- Draws together the side joints of a car scissor jack; 200,000 a year.
- All places are measured along the axis from the face where its head presses on a thrust bearing.
- Bearing: 0 to 8 mm, 27 mm across, bore 12.1 mm with a 1.3 mm chamfer at the head. A washer follows to 11 mm, then a hinge pin with a 12.2 mm hole, its axis at 19 mm. All are slid on from the far end.
- Nut: Tr12 × 2, right-hand. Its axis travels from 369.4 mm (closed) to 221.4 mm (raised), and it reaches 9 mm before and 12 mm beyond that axis. It must never run off the end.
- A tube, 15 mm outside and 12.2 mm inside, covers 27.2 to 212.4 mm. It must stay put under 14.4 kN along the axis.
- Behind the head sits a crank eye with a round 17 mm spigot, 3 mm long.
- Loads: 25.6 kN of pull with 22.5 Nm of torque.

The 9.4 mm thread core governs. Pull gives 369 MPa and torque 138 MPa, together 440 MPa. Toughened 42CrMo4 yields at 750 MPa or more.

The screw is extruded and headed cold, and its thread is rolled. Rolling raises the crest from a 10.75 mm blank to 11.9 mm. The shank is 11.9 mm too, so bearing and hinge pin pass over the thread and still fit the shank.

The 23 mm head keeps 7 mm of solid metal under the eye's socket: 25.6 kN / 262 mm² is 98 MPa in shear. A 1.2 mm radius eases its root and clears the bearing's chamfer. In the socket a raised ring, 12 mm across, is there to weld the eye on.

Four grooves, 2 mm wide and 0.7 mm deep, let the tube be crimped fast. Their flanks see 146 MPa.

The tip stands 5 mm beyond the closed nut, so the thread stays fully engaged.

CAD program (FreeCAD, mm):

```python
"""Screw."""

import math
import FreeCAD as App
import Part
from FreeCAD import Vector

ARM = 160  # rivet to trunnion
RISE = 13
MODULE, TEETH = 3.5, 9
PITCH_R = MODULE * TEETH / 2  # also half the spacing of the rivets
REACH = PITCH_R + math.sqrt(ARM**2 - RISE**2)
PLAY = 0.3  # how far the groove is cut beyond the thread's nominal diameter
PIN_PLAY = 0.2  # of the eye's spigot in its socket
EDGE_R = 0.5
TRUNNION_D = 24
SEAT = 8
NUT_FLAT = 9  # the flat that the sleeve meets, from the nut's axis
THREAD_D = 12
LEAD = 2
CORE_D = 9.4
FLANK = 15
TURNS = 74
THREAD_PLAY = 0.25  # off the screw's pitch diameter: room for phosphate, quench and grease
BLANK_D, CREST_D = THREAD_D - LEAD / 2 - THREAD_PLAY, THREAD_D - 0.1  # the thread is rolled up from a blank of its pitch diameter
SCREW_HEAD_D, RIM_L, COLLAR_D, COLLAR_CHAMFER, SCREW_HEAD_L = 23, 3.5, 21, 1, 10  # the head is rim and collar in one
SHANK_D, ROOT_R = CREST_D, 1.2
SOCKET_L, RING_D, RING_LAND, RING_H = 3, 12, 0.5, 1  # the head's socket centres the eye on a ring projection of 90 degrees
BEARING_L = 8
WASHER_T = 3
HEAD_X = SEAT + WASHER_T + BEARING_L
NUT_X = HEAD_X + 2 * REACH
TIP_L = 5  # beyond the nut, which could go only 1 further with the arms quite flat
SCREW_L = NUT_X + TRUNNION_D / 2 + TIP_L
CRIMP_RAMP = 1.5
SLEEVE_TO = NUT_X - TURNS * LEAD - NUT_FLAT
THREAD_X = SLEEVE_TO - 2 * LEAD
SHANK_L, BLANK_X = THREAD_X - 2 * LEAD, THREAD_X - 1.5 * LEAD  # the cone between shank and blank
CRIMP_COUNT, CRIMP_D, CRIMP_W, CRIMP_PITCH = 4, 10.5, 2, 6  # grooves rolled in the shank, which the sleeve is crimped into
CRIMP_TO = SHANK_L - CRIMP_RAMP
CRIMP_FROM = CRIMP_TO - CRIMP_COUNT * CRIMP_PITCH
CRIMPS = [CRIMP_FROM + (k + 0.5) * CRIMP_PITCH for k in range(CRIMP_COUNT)]
EYE_X = SCREW_HEAD_L - SOCKET_L + RING_H  # the eye rests this far back, on the ring as made; in welding it sets down 0.6 and the ring spreads to 3.7 wide
SPIGOT_D = 17


def turned(profile):
    """A solid of revolution about x from corners (radius, place along the axis), with a third number where they are rounded."""
    points = [Vector(x, 0, r) for r, x, *_ in profile]
    curves, start = [], points[0]
    for before, point, after, corner in zip(points, points[1:], [*points[2:], points[0]], profile[1:]):
        if len(corner) > 2:
            radius = corner[2]
            back, on = (before - point).normalize(), (after - point).normalize()
            half = back.getAngle(on) / 2
            run = radius / math.tan(half)
            middle = point + (back + on).normalize() * (radius / math.sin(half) - radius)
            curves.append(Part.LineSegment(start, point + back * run))
            curves.append(Part.Arc(point + back * run, middle, point + on * run))
            start = point + on * run
        else:
            curves.append(Part.LineSegment(start, point))
            start = point
    curves.append(Part.LineSegment(start, points[0]))
    section = Part.Face(Part.Wire([curve.toShape() for curve in curves]))
    return section.revolve(Vector(0, 0, 0), Vector(1, 0, 0), 360)


def thread_groove():
    """One turn of the right-hand groove about x; on the pitch line it is half a lead wide."""
    half = [(LEAD / 4 + (d - BLANK_D) / 2 * math.tan(math.radians(FLANK)), d / 2) for d in (CORE_D, THREAD_D + PLAY)]
    path = Part.makeHelix(LEAD, LEAD, BLANK_D / 2)
    path.rotate(Vector(0, 0, 0), Vector(1, 0, 1), 180)  # its axis from z to x, its start from x to z
    points = [Vector(x, 0, r) for x, r in [*half, *[(-x, r) for x, r in half[::-1]]]]
    return Part.Wire(path).makePipeShell([Part.makePolygon([*points, points[0]])], True, True)


def head_profile():
    """The screw's head: the ring projection on the floor of the eye's socket, collar, rim, and the radius at the root."""
    top, floor, collar, rim = -SCREW_HEAD_L, SOCKET_L - SCREW_HEAD_L, COLLAR_D / 2, SCREW_HEAD_D / 2
    inner, outer, socket = (RING_D - RING_LAND) / 2, (RING_D + RING_LAND) / 2, (SPIGOT_D + PIN_PLAY) / 2
    return [(0, floor), (inner - RING_H, floor), (inner, -EYE_X), (outer, -EYE_X), (outer + RING_H, floor), (socket, floor, EDGE_R), (socket, top),
            (collar - COLLAR_CHAMFER, top), (collar, top + COLLAR_CHAMFER, 1.5), (collar, -RIM_L, EDGE_R),
            (rim, -RIM_L, EDGE_R / 2), (rim, 0), (SHANK_D / 2, 0, ROOT_R)]


def crimp_grooves():
    """Corners of the grooves in the shank, which the sleeve fills."""
    corners = [(SHANK_D, -1), (CRIMP_D, -1, EDGE_R / 2), (CRIMP_D, 1, EDGE_R / 2), (SHANK_D, 1)]
    return [(d / 2, x + way * CRIMP_W / 2, *radius) for x in CRIMPS for d, way, *radius in corners]


shank, blank, crest = SHANK_D / 2, BLANK_D / 2, CREST_D / 2
groove = thread_groove()
grooves = [groove.translated(Vector(x, 0, 0)) for x in range(round(THREAD_X) - LEAD, round(SCREW_L) + LEAD, LEAD)]
thread = turned([(0, THREAD_X), (crest, THREAD_X), (crest, SCREW_L - LEAD / 4), (blank, SCREW_L), (0, SCREW_L)]).cut(grooves)
screw = thread.fuse(
    turned([*head_profile(), *crimp_grooves(), (shank, SHANK_L), (blank, BLANK_X), (blank, THREAD_X), (0, THREAD_X)])
)

result = screw
Part.show(result)
```
